Design the insulating front of a NEMA 5-20R outlet that fits a panel without tools or loose fasteners. The panel is 1.2 mm steel with 0.07 mm of paint on each side. Its window is 24.5 mm square, with a notch 4.9 mm wide centred at x = 4.9 and reaching y = 13.25. Measure from the window's centre and the panel's front; outlets repeat every 35 mm in x.

Live and neutral blades enter at (4.9, -7.15) and (4.9, 5.55), the earth pin at (-7, -0.8). Three contacts have bands 12.5 to 17.5 mm behind the panel's front: live x 0.6 to 10.2, y -10.4 to -3.9; neutral x 0.1 to 9.7, y 2.9 to 10.5; earth x -10.3 to -1.4, y -4.2 to 2.6. A rear cap closes at 17.5 mm. Its hooks, 7 mm wide at y = 0, run along x = ±12, with barbs 4 mm wide catching 0.6 mm inwards at 7.5 mm depth. Plugs push and pull with 67 N; 96,000 a year.

It has to insulate, spring and resist flame, and 96,000 a year justifies a mould with slides. I choose PA6 V0.

A 27 mm flange, 5 mm high, stops on the panel. Behind it a 24 mm square body carries four sprung tabs, each 4 mm wide and free at the panel end. Their barbs overlap the window's edge by 0.65 mm and start 0.15 mm behind the bare sheet, which leaves room for both coats of paint. A 67 N pull is 17 N a barb.

Partitions of 1.2 mm make one room for each contact, cored from behind with 0.5° of draft. Ribs end 0.1 mm in front of the bands, so a pulled plug draws the contacts against the body and not out of it.

The neutral slot is a T, for blades in either direction. Its stem reaches y = 11.9, so a rib 4.4 mm wide stands out to 13 mm to enclose it, and that rib also keys the outlet in the notch. Shallow side pockets take the cap's barbs.

CAD program (FreeCAD, mm):

```python
"""Outlet body."""

import math

import FreeCAD as App
import Part
from FreeCAD import Vector

T = 1.2
FLANGE, FLANGE_H, FACE_WALL, SLOT_LEAD = 27, 5, 3, 0.9
BLADE_X, EARTH_X, EARTH_Y, BLADE_PITCH = 4.9, -7, -0.8, 12.7
NEUTRAL_Y, LIVE_Y = EARTH_Y + BLADE_PITCH / 2, EARTH_Y - BLADE_PITCH / 2
SLOT_W, LIVE_SLOT, NEUTRAL_SLOT, T_SLOT_TOP, EARTH_HOLE = 2.2, 7, 8.6, 11.9, 5.4
BODY = 24
BODY_H = 17.5
DRAFT = 0.5
KEY_W, KEY_TOP = 4.4, 13  # rib over the T slot, which also keys the outlet
ROOM_X, ROOM_Y, PARTITION, PARTITION_X = 10.45, 10.8, 1.2, -0.7
SEATS = [(-11, -9.85, -3.3, 3), (-4.15, -1, -1.4, -0.2), (-1, 1.5, -11, -9.3), (-1, 1.5, -5, -3.8), (-1, 2.1, 3.1, 4.3), (8.3, 9.2, -11, -8.6), (8.3, 9.2, -5.7, 4.3)]
TAB_Y, TAB_W, TAB_L, TAB_SLIT = 6.5, 4, 14, 1  # panel snaps
BARB = ((-0.5, 0.15), (0.9, 0.15), (0.9, 0.7), (-0.5, 6.5))  # it closes behind the sheet and its two coats of paint
HOOK_L = 12.5
CATCH_W = 4
CATCH_AT = 10
CATCH = 0.5
CATCH_PLAY = 0.1
BAND = 5
SEAT_PLAY = 0.1

Z = Vector(0, 0, 1)


def rectangle(x0, x1, y0, y1, z):
    return Part.makePolygon(
        [Vector(x0, y0, z), Vector(x1, y0, z), Vector(x1, y1, z), Vector(x0, y1, z), Vector(x0, y0, z)]
    )


def drafted_box(x0, x1, y0, y1, z, height):
    """A block with its nominal size at z, wider towards the face and narrower towards the back."""
    growth = height * math.tan(math.radians(DRAFT))
    return Part.makeLoft(
        [
            rectangle(x0, x1, y0, y1, z),
            rectangle(x0 - growth, x1 + growth, y0 - growth, y1 + growth, z + height),
        ],
        True,
        True,
    )


def tapered_box(x0, x1, y0, y1, z, height, dx, dy):
    """A block whose sides lean in by dx and dy at the top."""
    wedge = Part.makeWedge(x0, 0, -y1, -y1 + dy, x0 + dx, x1, height, -y0, -y0 - dy, x1 - dx)
    return wedge.rotated(Vector(0, 0, 0), Vector(1, 0, 0), 90).translated(Vector(0, 0, z))


def quarter_cone(r0, r1, height, x, y, z, start):
    """A quarter of a cone about a vertical axis, counterclockwise from the start angle."""
    cone = Part.makeCone(r0, r1, height, Vector(0, 0, 0), Z, 90)
    return cone.rotated(Vector(0, 0, 0), Z, start).translated(Vector(x, y, z))


def centred_box(x, y, z, length, width, height):
    """A block centred on x and y that stands on z."""
    return Part.makeBox(length, width, height, Vector(x - length / 2, y - width / 2, z))


def top_face(shape):
    return max(shape.Faces, key=lambda f: f.CenterOfMass.z)


def outlet_rooms():
    """One chamber for each contact, cored from behind."""
    height = BODY_H + FLANGE_H - FACE_WALL
    inset = height * math.tan(math.radians(DRAFT))
    left, right = PARTITION_X - PARTITION / 2, PARTITION_X + PARTITION / 2
    below, above = EARTH_Y - PARTITION / 2, EARTH_Y + PARTITION / 2
    slot_x0, slot_x1 = BLADE_X - (SLOT_W + 0.4) / 2, BLADE_X + (SLOT_W + 0.4) / 2

    earth_room = tapered_box(-ROOM_X, left, -ROOM_Y, ROOM_Y, -BODY_H, height, inset, inset)
    live_room = tapered_box(right, ROOM_X, -ROOM_Y, below, -BODY_H, height, inset, inset)
    neutral_room = tapered_box(right, ROOM_X, above, ROOM_Y, -BODY_H, height, inset, inset)
    t_slot = tapered_box(slot_x0, slot_x1, 0, T_SLOT_TOP + 0.2, -BODY_H, height, inset, inset)

    # the wall corners beside the T slot grow rounder towards the face
    mouth = Part.makeBox(slot_x1 - slot_x0, 1, height, Vector(slot_x0, ROOM_Y - 1, -BODY_H))
    neutral_room = neutral_room.multiFuse([t_slot, mouth]).removeSplitter()
    for x, start in ((slot_x0, -90), (slot_x1, 180)):
        neutral_room = neutral_room.cut(quarter_cone(0, inset, height, x, ROOM_Y, -BODY_H, start))

    rooms = earth_room.multiFuse([live_room, neutral_room])
    for x0, x1, y0, y1 in SEATS:
        rooms = rooms.cut(drafted_box(x0, x1, y0, y1, BAND + SEAT_PLAY - BODY_H, BODY_H))
    return rooms


lean = FLANGE_H * math.tan(math.radians(2 * DRAFT))
half = FLANGE / 2
core = half - 1
corners = [
    quarter_cone(1, 1 - lean, FLANGE_H, x, y, 0, start)
    for x, y, start in ((core, core, 0), (-core, core, 90), (-core, -core, 180), (core, -core, 270))
]
body = tapered_box(-half, half, -core, core, 0, FLANGE_H, lean, 0)
body = body.fuse(tapered_box(-core, core, -half, half, 0, FLANGE_H, 0, lean))
body = body.multiFuse(corners).removeSplitter()
body = body.makeChamfer(0.3, top_face(body).Edges)

shell = drafted_box(-BODY / 2, BODY / 2, -BODY / 2, BODY / 2, 0, -BODY_H)
key = drafted_box(BLADE_X - KEY_W / 2, BLADE_X + KEY_W / 2, 0, KEY_TOP, 0, -BODY_H)
body = body.fuse(shell.fuse(key)).removeSplitter().cut(outlet_rooms())

floor = FLANGE_H - FACE_WALL
live = centred_box(BLADE_X, LIVE_Y, floor, LIVE_SLOT, SLOT_W, FACE_WALL)
neutral = centred_box(BLADE_X, NEUTRAL_Y, floor, NEUTRAL_SLOT, SLOT_W, FACE_WALL).fuse(
    centred_box(BLADE_X, (NEUTRAL_Y + T_SLOT_TOP) / 2, floor, SLOT_W, T_SLOT_TOP - NEUTRAL_Y, FACE_WALL)
)
r = EARTH_HOLE / 2
earth_start, earth_end = Vector(0, -r, 0), Vector(0, r, 0)
earth_wire = Part.Wire(
    [
        Part.Arc(earth_start, Vector(r, 0, 0), earth_end).toShape(),
        Part.LineSegment(earth_end, Vector(-r, r, 0)).toShape(),
        Part.LineSegment(Vector(-r, r, 0), Vector(-r, -r, 0)).toShape(),
        Part.LineSegment(Vector(-r, -r, 0), earth_start).toShape(),
    ]
)
earth = Part.Face(earth_wire).extrude(Vector(0, 0, FACE_WALL)).translated(Vector(EARTH_X, EARTH_Y, floor))
body = body.cut(live).cut(neutral).cut(earth).removeSplitter()
front = top_face(body)
slot_edges = [edge for wire in front.Wires if not wire.isSame(front.OuterWire) for edge in wire.Edges]
body = body.makeChamfer(SLOT_LEAD, slot_edges)

for side in (-1, 1):
    wall_x = side * BODY / 2
    for y in (-TAB_Y, TAB_Y):
        tab = centred_box(wall_x, y, -T - TAB_L, 4, TAB_W, TAB_L)
        slit = centred_box(wall_x, y, -TAB_L, 4, TAB_W + 2 * TAB_SLIT, TAB_L).cut(tab)
        body = body.cut(slit)
    for y in (-TAB_Y, TAB_Y):
        points = [Vector(side * (BODY / 2 + x), y - TAB_W / 2, -T - z) for x, z in BARB]
        barb = Part.Face(Part.makePolygon(points + points[:1])).extrude(Vector(0, TAB_W, 0))
        body = body.fuse(barb)
    catch = centred_box(
        wall_x,
        0,
        CATCH_AT - CATCH_PLAY - BODY_H,
        2 * (CATCH + 0.2),
        CATCH_W + 0.6,
        HOOK_L - CATCH_AT + 2 * CATCH_PLAY,
    )
    body = body.cut(catch)

result = body.removeSplitter()
Part.show(result)
```
